One pin is the whole pivot of a folding hand fan, 20,000 a year, and it also carries the ribbon loop. Take as datum the outer face of the steel washer at the loop's end, 4 mm across with a 1.7 mm bore. Inward from it lie 28.75 mm of washers and wooden slats, the slats with 1.85 mm holes and the first wood 1.9 mm in; then comes a domed cap with a 1.7 mm bore and a 90 degree countersink, 2.2 mm across where it leaves the dome, 1.2 mm up. The pin must hold this stack at 50 N, or 90 N when damp, without adjustment. Outward from the datum two loop eyes, 4 mm across with 2.5 mm holes and 1.02 mm thick together, lean 3 degrees and must swing freely under a 15 N tug.

Clamping and swinging have to be kept apart, so the pin is stepped. A 1.6 mm shank passes the bores, and a 2.2 mm shoulder stops on the washer: 1.5 mm² of contact, 59 MPa at 90 N. The shoulder is 1.6 mm long. The leaning eyes take about 1.2 mm of that, so they stay loose, with 0.3 mm of play in their holes. A domed head, 3.2 mm across and 0.9 mm high, keeps them on.

The tug is worst at the shoulder's far end, 3.5 mm from the wood: 15 x 3.5 / 0.40 mm³ = 130 MPa. The damp clamp adds 45, and I count on 250 MPa for headed brass.

At the other end the tail fills the cap's countersink and finishes flush with its dome. C260 brass can be upset cold, so head and shoulder are headed from wire in two blows. The tail is left long, then nipped and spun over once the stack is on, which suits it to each stack's height.

The model, in FreeCAD:

```python
"""Rivet."""

import FreeCAD as App
import Part
from FreeCAD import Vector
from math import radians, tan

STICKS, STICK_T = 22, 1
GUARD_T = 2.8
SPLAY, GUARD_SPLAY = 0.25, 0.35  # degrees of a stick's wedge, on its left face, and of a guard's, on its inner face
TAPER_END = 6  # the wedges run out this far above the rivet
SHANK_D = 1.6
RIVET_HEAD, RIVET_SHOULDER = (3.2, 0.9), (2.2, 1.6)  # diameter and height
CAP_DOME, CAP_NECK = (3.6, 1.1), (2.6, 0.4)
PEEN_D = 2.2
WASHER_T = 0.3
SPRING_H = 1.6
RECESS_H = 1


def slope(degrees):
    return tan(radians(degrees))


PITCH = STICK_T - TAPER_END * slope(SPLAY)
LAST_X = (STICKS - 1) / 2 * PITCH
RIGHT_X = LAST_X + (STICK_T + GUARD_T) / 2 - TAPER_END * slope(GUARD_SPLAY)
LEFT_X = -RIGHT_X + STICK_T - PITCH
WASHER_SEAT = GUARD_T / 2 - RECESS_H + SPRING_H  # out from the middle of a guard
CAP_X = LEFT_X - WASHER_SEAT - WASHER_T
RIVET_X = RIGHT_X + WASHER_SEAT + WASHER_T
GRIP = RIVET_X - CAP_X


def dome_rise(dome, r):
    """The height of a dome above its rim, at radius r."""
    dome_d, dome_h = dome
    sphere = (dome_d**2 / 4 + dome_h**2) / (2 * dome_h)
    return dome_h - sphere + (sphere**2 - r**2) ** 0.5


head_d, head_h = RIVET_HEAD
shoulder_d, shoulder_h = RIVET_SHOULDER
cap_rim = -GRIP - CAP_NECK[1]
peen_z = cap_rim - dome_rise(CAP_DOME, PEEN_D / 2)

tail = Vector(0, 0, cap_rim - CAP_DOME[1])
peen_edge = Vector(PEEN_D / 2, 0, peen_z)
head_edge = Vector(head_d / 2, 0, shoulder_h)
top = Vector(0, 0, shoulder_h + head_h)

# the spun tail is flush with the cap's dome
tail_arc = Part.Arc(tail, Vector(PEEN_D / 4, 0, cap_rim - dome_rise(CAP_DOME, PEEN_D / 4)), peen_edge)
side = Part.makePolygon([
    peen_edge,
    Vector(SHANK_D / 2, 0, peen_z + (PEEN_D - SHANK_D) / 2),  # 90 degree countersink
    Vector(SHANK_D / 2, 0, 0),
    Vector(shoulder_d / 2, 0, 0),
    Vector(shoulder_d / 2, 0, shoulder_h),
    head_edge,
])
head_arc = Part.Arc(head_edge, Vector(head_d / 4, 0, shoulder_h + dome_rise(RIVET_HEAD, head_d / 4)), top)
axis = Part.LineSegment(top, tail)

profile = Part.Wire([tail_arc.toShape()] + side.Edges + [head_arc.toShape(), axis.toShape()])
result = Part.Face(profile).revolve(Vector(0, 0, 0), Vector(0, 0, 1), 360)
Part.show(result)
```
